Closes the back of a benchtop chiller 368 mm wide; the lid sits 514 above the bench. Places are right/up in mm, seen from behind, from mid-width at bench level.

- Outlet block: 28.6 seal at 135/385, 20 adjuster at 135/353, M4 threads ±11.5/±13.5 round the adjuster. A steel channel is welded on behind.
- Inlet, 28.6 thread: 135/140. Drain, 20 shank with level flats 17.6 apart: 60/96.
- Mains socket, 28 × 56: 0/190, screws 36 above and below.
- Thermostats, 10 bushes: -40/262, -85/262. Evaporator, M6 studs: 58/298, 58/398. Level sight, 80 high: -119/392.
- M4 nuts: base -140, 0, 140/8.5; shelf -140, -25/299; side panels ±168/490, 43 forward, driven from behind.
- Lid screws: M4, ±150/502.
- Earth studs, M4, pressed in and pointing forward, with bare metal round each: 20/60, 150/470.
- Warm air leaves; no 12 mm finger enters.
- A spanner pushes down with 150 N at the ports.
- 3,000 yearly.

Nearly every hole is given, so what is left to choose is the sheet and how it is stiffened. I take 1.2 mm DC01 steel, which welds to the channel, cut it, bend it and powder-coat it, masked round the two earth studs.

The sheet wraps both corners by 43 mm to meet the side panels. Ears near the top overlap them, and 11.5 mm holes in the back let a nut driver through to their screws while keeping a finger out. The top edge folds forward, by 40 mm at the ends and 35 mm over its middle 280 mm, where it also turns 12 mm down. That stops the long edge from bowing.

At the inlet, 150 N bears on 28.6 × 1.2 mm of sheet, only 4.4 MPa. Bending counts for more: the push lands on the port's head, 7 mm out from mid-sheet, and makes 1,050 N·mm. Even if a strip as wide as the 31.8 mm head took it all on one side of the port, that is 1,050 / (31.8 × 1.2² / 6) = 138 MPa, just under the 140 MPa at which the softest DC01 yields; in truth the sheet all round shares it. The drain's hole has two flats 18 mm apart, so its nut can be tightened without the port turning.

Air leaves by slots 4.8 mm wide: 40 in each corner and 32 low in the back.

CAD program (CadQuery, mm):

```python
"""Rear panel. Seen from behind, y is right and z is up, from mid-width at bench level; x runs back from the chiller's front, so the rear face is at x = 655."""

import cadquery as cq

SIDES = (-1, 1)
L = 655
HW = 184
H = 514
SKIRT = 1
T, R = 1.2, 2  # panel sheet, inside bend radius
BEND = R + T
CLINCH = 5.4  # hole for an M4 self-clinching nut
DECK = 20
WRAP = L - 43  # front edge of the rear panel
REAR_IN = L - T
EAR = 23
EAR_Y = 168
EAR_Z = 490
DRIVER_D = 11.5
VENT_Z = 461
VENT_L = 62
VENT_W = 4.8
VENT_PITCH = 9.2
VENT_BLOCK = 76
VENT_COLUMN = 75
FILL_Y = -119
EVAP_Y = 58
EVAP_Z = 348
FOAM = 10
EVAP_STUDS = [(EVAP_Y, EVAP_Z + v) for v in (-50, 50)]
THERMOSTATS, BUSH_D = [(y, 262) for y in (-40, -85)], 10
TANK_Z = (325, 452)
SIGHT_Z = 392
SHELF_Z = TANK_Z[0] - FOAM
PUMP = (5, DECK + 76.2)  # NEMA 48 shaft height
WIDTH = 18
PLATE = 8
PACK_Z = 38
PORT_Z = PACK_Z + PLATE + WIDTH / 2
MANIFOLD = (135, 385)
VALVE_V = -32
MANIFOLD_SCREWS = [
    (MANIFOLD[0] + 11.5 * s, MANIFOLD[1] + v)
    for s in SIDES
    for v in (VALVE_V + 13.5, VALVE_V - 13.5)
]
INLET, DRAIN, MAINS = (135, 140), (PUMP[0] + PORT_Z, PUMP[1]), (0, 190)  # no port lies over the mains inlet
INLET_THREAD_D = 28.6
DRAIN_D = 20
KEYWAY = 1.2
BASE_SCREWS = [(y, 8.5) for y in (-140, 0, 140)]
SHELF_SCREWS = [(y, SHELF_Z - 16) for y in (-140, -25)]
LID_SCREWS = [(s * 150, H - 12) for s in SIDES]
MAINS_SCREWS = [(MAINS[0], MAINS[1] + s * 36) for s in SIDES]
EARTHS = [(20, 60), (150, 470)]

REAR_HOLES = [  # diameter, places (y, z) on the rear face
    (CLINCH, LID_SCREWS + MAINS_SCREWS),
    (4, EARTHS),
    (4.8, BASE_SCREWS + SHELF_SCREWS + MANIFOLD_SCREWS),
    (7, EVAP_STUDS),
    (INLET_THREAD_D + 0.4, [INLET]),
    (BUSH_D + 0.4, THERMOSTATS),
    (DRIVER_D, [(s * EAR_Y, EAR_Z) for s in SIDES]),
    (32, [MANIFOLD]),
    (24, [(MANIFOLD[0], MANIFOLD[1] + VALVE_V)]),
]


def vents(columns, blocks=range(5)):
    return [(u, VENT_Z - b * VENT_BLOCK - k * VENT_PITCH) for u in columns for b in blocks for k in range(8)]


def block(x, y, z, length, width, height):
    """A box from its low x and z, centred on y."""
    return cq.Workplane("XY", origin=(x, y, z)).box(length, width, height, centered=(False, True, False))


# Rear sheet, sides and ears
wrap_h = H - BEND - SKIRT
panel = (
    block(WRAP, 0, SKIRT, L - WRAP, 2 * HW, wrap_h)
    .edges("|Z")
    .fillet(BEND)
    .cut(
        block(WRAP + T, 0, SKIRT, L - WRAP - 2 * T, 2 * (HW - T), wrap_h)
        .edges("|Z")
        .fillet(R)
    )
    .cut(block(WRAP - 1, 0, SKIRT - 1, T + 2, 2 * (HW - EAR), wrap_h + 2))
    .cut(block(WRAP - 1, 0, 0, BEND + 2, 2 * HW + 2, EAR_Z - 18))
)
for s in SIDES:
    panel = panel.union(
        block(WRAP + 0.5, s * (HW - T / 2), SKIRT, L - BEND - WRAP - 0.5, T, EAR_Z - 20 - SKIRT)
    )

# Top flange
flange = (
    cq.Workplane("XZ")
    .moveTo(L, 400)
    .lineTo(L, H - BEND)
    .tangentArcPoint((L - BEND, H), relative=False)
    .lineTo(L - 35 + BEND, H)
    .lineTo(L - 35 + BEND, H - T)
    .lineTo(L - BEND, H - T)
    .tangentArcPoint((REAR_IN, H - BEND), relative=False)
    .lineTo(REAR_IN, 400)
    .close()
    .extrude(HW - BEND, both=True)
)
panel = panel.union(flange)
for s in SIDES:
    panel = panel.union(
        block(WRAP + BEND, s * (143 + HW - BEND) / 2, H - T, L - 20 - WRAP - BEND, HW - BEND - 143, T)
    )

# Lip at the front of the flange
lip = (
    cq.Workplane("XZ")
    .moveTo(L - 10, H)
    .lineTo(L - 35 + BEND, H)
    .tangentArcPoint((L - 35, H - BEND), relative=False)
    .lineTo(L - 35, H - 12)
    .lineTo(L - 35 + T, H - 12)
    .lineTo(L - 35 + T, H - BEND)
    .tangentArcPoint((L - 35 + BEND, H - T), relative=False)
    .lineTo(L - 10, H - T)
    .close()
    .extrude(140, both=True)
)
panel = panel.union(lip)

# Side vents, and holes in the flange and the ears
panel = panel.cut(
    cq.Workplane("XZ").pushPoints(vents([L - 20.5])).slot2D(26, VENT_W).extrude(HW + 1, both=True)
)
panel = panel.cut(
    cq.Workplane("XY", origin=(0, 0, H - T))
    .pushPoints([(L - 23, s * 167) for s in SIDES])
    .circle(6.5 / 2)
    .extrude(T)
)
panel = panel.cut(
    cq.Workplane("YZ", origin=(WRAP, 0, 0))
    .pushPoints([(s * EAR_Y, EAR_Z) for s in SIDES])
    .circle(4.8 / 2)
    .extrude(T)
)

# Openings in the rear face
face = cq.Workplane("YZ", origin=(REAR_IN, 0, 0))
panel = panel.cut(
    face.pushPoints(vents([-135, -135 + VENT_COLUMN], (3, 4))).slot2D(VENT_L, VENT_W).extrude(T)
)
panel = panel.cut(face.pushPoints([(FILL_Y, SIGHT_Z)]).slot2D(80, 10, 90).extrude(T))
panel = panel.cut(face.pushPoints([MAINS]).rect(29, 57).extrude(T))
for d, places in REAR_HOLES:
    panel = panel.cut(face.pushPoints(places).circle(d / 2).extrude(T))

keyed = (
    face.pushPoints([DRAIN])
    .circle(DRAIN_D / 2 + 0.2)
    .extrude(T)
    .intersect(face.pushPoints([DRAIN]).rect(2 * DRAIN_D, DRAIN_D + 0.4 - 2 * KEYWAY).extrude(T))
)
panel = panel.cut(keyed)

result = panel
```
